At a robot's elbow a servo motor stands out of a round barrel. A thin end plate closes the gap round it, and a seal under the plate keeps dust out.

From the motor's axis:
- end plate 155 mm in diameter; the barrel's end face starts at 116 mm in diameter
- M3 screws on a 136 mm circle, at 45°, 135°, 225° and 315°
- gap between plate and barrel: 1.6 mm
- motor body: an 80 × 48 mm and a 48 × 80 mm rectangle crossed, plus a 56 mm square, all on the axis
- a 4 mm encoder lead passes at x = 48, y = 0, through a notch in the plate that is 24 mm wide and runs from the motor to x = 57
- the encoder behind has a lug reaching 56 mm from the axis

The seal must go on with motor and lead in place, and must also close the notch. 300 elbows a year.

A closed ring would have to stretch over the encoder's lug and couldn't pass a connected lead. So the seal is split along y = 0 into two halves, slid in from both sides. The lead lies on the split line, and each half has half of its hole. Turned over, one half becomes the other, so a single shape serves and 600 are cut a year.

The material is closed-cell sponge rubber (NBR) of 2 mm, squeezed to 1.6 mm. Solid sheet wouldn't be: on the barrel's end face lie 8,300 mm² of rubber, 19.5 mm wide and too thin to spread, which would take over 5 MPa, or 40 kN, and four M3 screws pull with some 6 kN. The plate would bow between them and hardly press on the rubber where the halves meet. The sponge takes about 0.4 kN, so the plate stays nearly flat. But the screws could crush it, so the end plate's designer is asked for four steel spacers round them, 6 mm in diameter, 3.2 mm in bore and 1.6 mm long, which set the gap. The outside is 155 mm, like the plate. The inside follows the motor's stepped outline 0.2 mm under size, so that the rubber bites on the body. The lead's hole is 3.6 mm for a 4 mm lead. Between motor and lead the rubber runs on and shuts the plate's notch.

Two holes per half, 6.5 mm in diameter, take the M3 screws with their spacers, which also hold the halves together. A steel-rule die cuts the stepped outline in one stroke.

The model, in FreeCAD:

```python
"""Barrel gasket."""

import math
import FreeCAD as App
import Part
from FreeCAD import Vector

LEAD = 4
CABLE_GRIP = 0.4
PLATE_GASKET, GASKET_LIP = (2, 1.6), 0.2  # rubber sheet as cut and as squeezed; its bite on a motor


def polar(radius, angle):
    return radius * math.cos(math.radians(angle)), radius * math.sin(math.radians(angle))


MOTOR_750_FRAME, MOTOR_750_NOTCH = 80, 16
ENCODER_LUG_REACH = 56  # reach from the axis
ELBOW_PLATE_D = 155
ELBOW_PLATE_SCREWS_CIRCLE = 136
PLATE_SPACER = (3.2, 6, PLATE_GASKET[1])  # the spacers (bore, outside, length) let the sponge rubber be squeezed by a fifth


def disc(d, x, y, thickness):
    return Part.makeCylinder(d / 2, thickness, Vector(x, y, 0))


def rectangle(length, width, thickness):
    return Part.makeBox(length, width, thickness, Vector(-length / 2, -width / 2, 0))


def motor_outline(frame, notch, grow, thickness):
    """The body of a motor: a square whose corners are stepped back from the screws."""
    land = frame - 2 * notch + 2 * grow
    frame = frame + 2 * grow
    step = land + notch / 2
    return [
        rectangle(frame, land, thickness),
        rectangle(land, frame, thickness),
        rectangle(step, step, thickness),
    ]


d = ELBOW_PLATE_D
thickness = PLATE_GASKET[0]

opening = motor_outline(MOTOR_750_FRAME, MOTOR_750_NOTCH, -GASKET_LIP, thickness)
opening.append(disc(LEAD - CABLE_GRIP, ENCODER_LUG_REACH - 8, 0, thickness))

screws = [polar(ELBOW_PLATE_SCREWS_CIRCLE / 2, angle) for angle in (45, 135)]
holes = [disc(PLATE_SPACER[1] + 0.5, x, y, thickness) for x, y in screws]

# the half disc on the +y side
gasket = Part.makeCylinder(d / 2, thickness, Vector(0, 0, 0), Vector(0, 0, 1), 180)
for tool in opening + holes:
    gasket = gasket.cut(tool)

result = gasket.removeSplitter()
Part.show(result)
```
